- Floor of a benchtop laboratory sample changer. It carries 17.5 kg plus 5 kg of samples; 150 a year; dry, with rare spills.
- Datum: bench under the table's axis, x right, y rear, mm. Mounting face z 10.
- Six M3 feet, 8 high: (-160,-170), (194,-160), (285,-80), (290,190), (150,195), (-160,195).
- M4 from below: table drive (-140/70,±28); swing motor (142.3/170.3,15/101); tower (234/270,-11/157); pump wall (0/88/170,-117).
- M3 from below: side wall (194,-95/5/115/195); plinth (240,-101), (311,-60/180); index sensor (±6,-73.5); supply (-120,82.5/137.5).
- Swing pivot: 33 spigot at (246,58), three M3 on radius 21.5, the first straight to the rear.
- Board 176 x 124 enters from below at (30,137); its carrier's M3 at ±96, ±50 from there.
- Position sensors, M3 pairs 19 apart along the radius: (0,39), and radius 39 from the pivot at -45° and -95°.
- Mains clips, M3: (-80/-135,-136).
- Earth studs, M4 x 10, welded on top: (-90,203/188/173), (-45,-168), (-135,-65), (250,198). The one at (-90,203) takes the mains earth alone.
- Motor screws reached from below: 31 squares at (-83.9,0), (156.3,58).
- Covers' inner faces x -180.6, y 215.6; M3 at z 20: y -150/20/190, x -150/10/170/260.

Everything that must line up stands on this floor, above all the table and the swing pivot, 252.7 mm apart. One flat laser-cut plate puts all those holes in a single cutting program. I take 2 mm DC01, zinc plated. The six earth studs are pieces of their own and not in the model; they are welded on before the plating.

The left and rear edges fold up into 20 mm rims. They stiffen the plate and give the covers a face to screw to. Each rim's bend is relieved at the corner, so the two folds don't collide.

The board's opening is 180 x 128, which leaves 2 mm all round. The pivot's hole is 33.2 for its 33 spigot. Eight 8 mm holes let a key through to the motor screws, so belts can be tightened from below. Pieces that bring their own threads get clearance holes; feet, pivot, board carrier, sensors, clips and covers get nuts pressed into 4.2 mm holes. A field of eight slots at the front left lets air in.

The model, in FreeCAD:

```python
"""Chassis."""

import math
import FreeCAD as App
import Part
from FreeCAD import Vector

SKIN, FRAME = 1.2, 2  # covers and frames; every bend has one thickness inside
FRAME_RELIEF = 2 * FRAME + 0.6
CLEAR = {3: 3.4, 4: 4.5}
CLINCH = {3: 4.2}  # shank
FOOT_H = 8
DECK_R = 206
REAR = 218
BASE_L, FRONT, PANEL_R, PANEL_BACK = -183, -204, -27, -182
WALL_X = DECK_R - SKIN
RIM_Z = 28  # chassis flanges
BULKHEAD_Y = -132
PLINTH_R = 322
PLINTH_F = -112
TOWER_R = PLINTH_R - SKIN
SILL = -173
VENT, VENT_PITCH, VENTS = (40, 3), 9, 8
CUP_CIRCLE = 161.5
BRIDGE_X = (-125, 55)
TABLE_TEETH, TABLE_BELT = (20, 120), 160
BELT_PITCH = 2
FLAG_R = 39
FORK_HOLES, INDEX_FORK_Y = 19, -58.5
NEMA_HOLES = 31
AXIS, REACH, PARK = (246, 58), 120, -86
SWING_TEETH = (16, 80)
SWING_BELT = 140
PIVOT_PILOT = 33
PIVOT_SCREW_R = 21.5
SWING_FLAG = -45
FRAME_X = (217, 287)
FRAME_Y = (2, 144)
SUPPLY_AT, SUPPLY_HOLES = (-120, 110), (-27.5, 27.5)
MAIN_BOARD, MAIN_BOARD_AT = (176, 124), (30, 137)
TRAY_HOLES = (192, 100)


def polar(r, angle, centre=(0, 0)):
    return centre[0] + r * math.cos(math.radians(angle)), centre[1] + r * math.sin(math.radians(angle))


def grid(size, centre):
    return [(centre[0] + x * size[0] / 2, centre[1] + y * size[1] / 2) for x in (-1, 1) for y in (-1, 1)]


def ring(r, count, centre, start=0):
    return [polar(r, start + k * 360 / count, centre) for k in range(count)]


def pitch_radius(teeth):
    return teeth * BELT_PITCH / (2 * math.pi)


def centres(teeth, belt):
    """Distance of two pulleys under a taut belt."""
    (r1, r2), c = map(pitch_radius, teeth), belt * BELT_PITCH / 3
    for _ in range(20):
        a = math.asin((r2 - r1) / c)
        c = (belt * BELT_PITCH - math.pi * (r1 + r2) - 2 * a * (r2 - r1)) / (2 * math.cos(a))
    return c


AXIS_R, AXIS_ANGLE = math.hypot(*AXIS), math.degrees(math.atan2(AXIS[1], AXIS[0]))
WORK_ANGLE = AXIS_ANGLE - math.degrees(math.acos((AXIS_R ** 2 + CUP_CIRCLE ** 2 - REACH ** 2) / (2 * AXIS_R * CUP_CIRCLE)))
WORK_AT = polar(CUP_CIRCLE, WORK_ANGLE)  # the titration place
WORK_SWING = math.degrees(math.atan2(WORK_AT[1] - AXIS[1], WORK_AT[0] - AXIS[0])) - PARK
TABLE_MOTOR = (-centres(TABLE_TEETH, TABLE_BELT), 0)
SWING_MOTOR = (AXIS[0] - centres(SWING_TEETH, SWING_BELT), AXIS[1])
FORKS = [((0, 0), 90), (AXIS, SWING_FLAG), (AXIS, SWING_FLAG + WORK_SWING)]  # centre and angle
FEET = [(-160, -170), (194, -160), (285, -80), (290, 190), (150, 195), (-160, 195)]
RIM_SCREWS = (-150, 20, 190), (-150, 10, 170)  # along the left and the rear flange
PLINTH_REAR_SCREWS = (260,)
RIM_SCREW_Z = 20
WALL_SCREWS = [(194, y) for y in (-95, 5, 115, 195)]
PLINTH_SCREWS = [(240, -101), (311, -60), (311, 180)]
INDEX_SCREWS = [(x, INDEX_FORK_Y - 15) for x in (-6, 6)]
BULKHEAD_SCREWS = [(x, BULKHEAD_Y + 15) for x in (0, 88, 170)]
BRIDGE_SCREWS = [(x, y) for x in (BRIDGE_X[0] - 15, BRIDGE_X[1] + 15) for y in (-28, 28)]
SADDLE_SCREWS = grid((28, 86), SWING_MOTOR)
POST_FOOT_SCREWS = [(sum(FRAME_X) / 2 + x, y) for y in (FRAME_Y[0] - 13, FRAME_Y[1] + 13) for x in (-18, 18)]
PIVOT_SCREWS = ring(PIVOT_SCREW_R, 3, AXIS, 90)
SUPPLY_SCREWS = [(SUPPLY_AT[0], SUPPLY_AT[1] + y) for y in SUPPLY_HOLES]
TRAY_SCREWS = grid(TRAY_HOLES, MAIN_BOARD_AT)
MAINS_CLIP_SCREWS = [(x, -136) for x in (-80, -135)]
FORK_SCREWS = [polar(FLAG_R + x * FORK_HOLES / 2, angle, centre) for centre, angle in FORKS for x in (-1, 1)]
MOTOR_SCREWS = [p for motor in (TABLE_MOTOR, SWING_MOTOR) for p in grid((NEMA_HOLES, NEMA_HOLES), motor)]


def holes(points, d):
    """Cutters for round holes in the floor."""
    return [Part.makeCylinder(d / 2, FRAME + 2, Vector(x, y, FOOT_H - 1)) for x, y in points]


def fold(corner, inward, along):
    """Flange with its bend and a strip of floor, swept along from the outer corner."""
    def at(u, z):
        return corner + inward * u + Vector(0, 0, z)

    def bend(r):
        return at(c - r * math.sqrt(0.5), c - r * math.sqrt(0.5))

    c, height = 2 * FRAME, RIM_Z - FOOT_H
    section = Part.Wire([
        Part.Arc(at(0, c), bend(2 * FRAME), at(c, 0)).toShape(),
        Part.makeLine(at(c, 0), at(10, 0)),
        Part.makeLine(at(10, 0), at(10, FRAME)),
        Part.makeLine(at(10, FRAME), at(c, FRAME)),
        Part.Arc(at(c, FRAME), bend(FRAME), at(FRAME, c)).toShape(),
        Part.makeLine(at(FRAME, c), at(FRAME, height)),
        Part.makeLine(at(FRAME, height), at(0, height)),
        Part.makeLine(at(0, height), at(0, c)),
    ])
    return Part.Face(section).extrude(along)


def plate(points, t, z=0):
    outline = Part.makePolygon([Vector(x, y, z) for x, y in points + points[:1]])
    return Part.Face(outline).extrude(Vector(0, 0, t))


def vents(x, y):
    """Cutters for a row of slots."""
    r = VENT[1] / 2
    a, z = VENT[0] / 2 - r, FOOT_H - 1
    slots = []
    for k in range(VENTS):
        v = y + (k - (VENTS - 1) / 2) * VENT_PITCH
        outline = Part.Wire([
            Part.makeLine(Vector(x - a, v - r, z), Vector(x + a, v - r, z)),
            Part.Arc(Vector(x + a, v - r, z), Vector(x + a + r, v, z), Vector(x + a, v + r, z)).toShape(),
            Part.makeLine(Vector(x + a, v + r, z), Vector(x - a, v + r, z)),
            Part.Arc(Vector(x - a, v + r, z), Vector(x - a - r, v, z), Vector(x - a, v - r, z)).toShape(),
        ])
        slots.append(Part.Face(outline).extrude(Vector(0, 0, FRAME + 2)))
    return slots


left, rear = BASE_L + 2 * SKIN, REAR - 2 * SKIN
x0, y1, nose, step = left + FRAME_RELIEF, rear - FRAME_RELIEF, PANEL_R - SKIN - FRAME, PLINTH_F + SKIN
floor = plate([(x0, FRONT + 3), (nose, FRONT + 3), (nose, SILL), (WALL_X, SILL), (WALL_X, step), (TOWER_R, step), (TOWER_R, y1), (x0, y1)], FRAME, FOOT_H)
left_flange = fold(Vector(left, PANEL_BACK + 7, FOOT_H), Vector(1, 0, 0), Vector(0, y1 - PANEL_BACK - 7, 0))
rear_flange = fold(Vector(x0, rear, FOOT_H), Vector(0, -1, 0), Vector(TOWER_R - FRAME_RELIEF - x0, 0, 0))
chassis = floor.multiFuse([left_flange, rear_flange]).removeSplitter()

cuts = holes(WALL_SCREWS + PLINTH_SCREWS + INDEX_SCREWS + SUPPLY_SCREWS, CLEAR[3])
cuts += holes(BULKHEAD_SCREWS + BRIDGE_SCREWS + SADDLE_SCREWS + POST_FOOT_SCREWS, CLEAR[4])
cuts += holes(MOTOR_SCREWS, 8)  # a key reaches the motor screws, to tighten the belts

length, width = MAIN_BOARD[0] + 4, MAIN_BOARD[1] + 4
window = Part.makeBox(length, width, FRAME + 2, Vector(MAIN_BOARD_AT[0] - length / 2, MAIN_BOARD_AT[1] - width / 2, FOOT_H - 1))
cuts.append(window.makeFillet(2, [e for e in window.Edges if e.BoundBox.ZLength > 1]))

cuts += holes([AXIS], PIVOT_PILOT + 0.2)

# clinch nuts
cuts += holes(FEET + FORK_SCREWS + TRAY_SCREWS + PIVOT_SCREWS + MAINS_CLIP_SCREWS, CLINCH[3])
cuts += [Part.makeCylinder(CLINCH[3] / 2, FRAME + 2, Vector(left - 1, y, RIM_SCREW_Z), Vector(1, 0, 0)) for y in RIM_SCREWS[0]]
cuts += [Part.makeCylinder(CLINCH[3] / 2, FRAME + 2, Vector(x, rear + 1, RIM_SCREW_Z), Vector(0, -1, 0)) for x in RIM_SCREWS[1] + PLINTH_REAR_SCREWS]

cuts += vents(-100, -95)

result = chassis.cut(cuts)
Part.show(result)
```
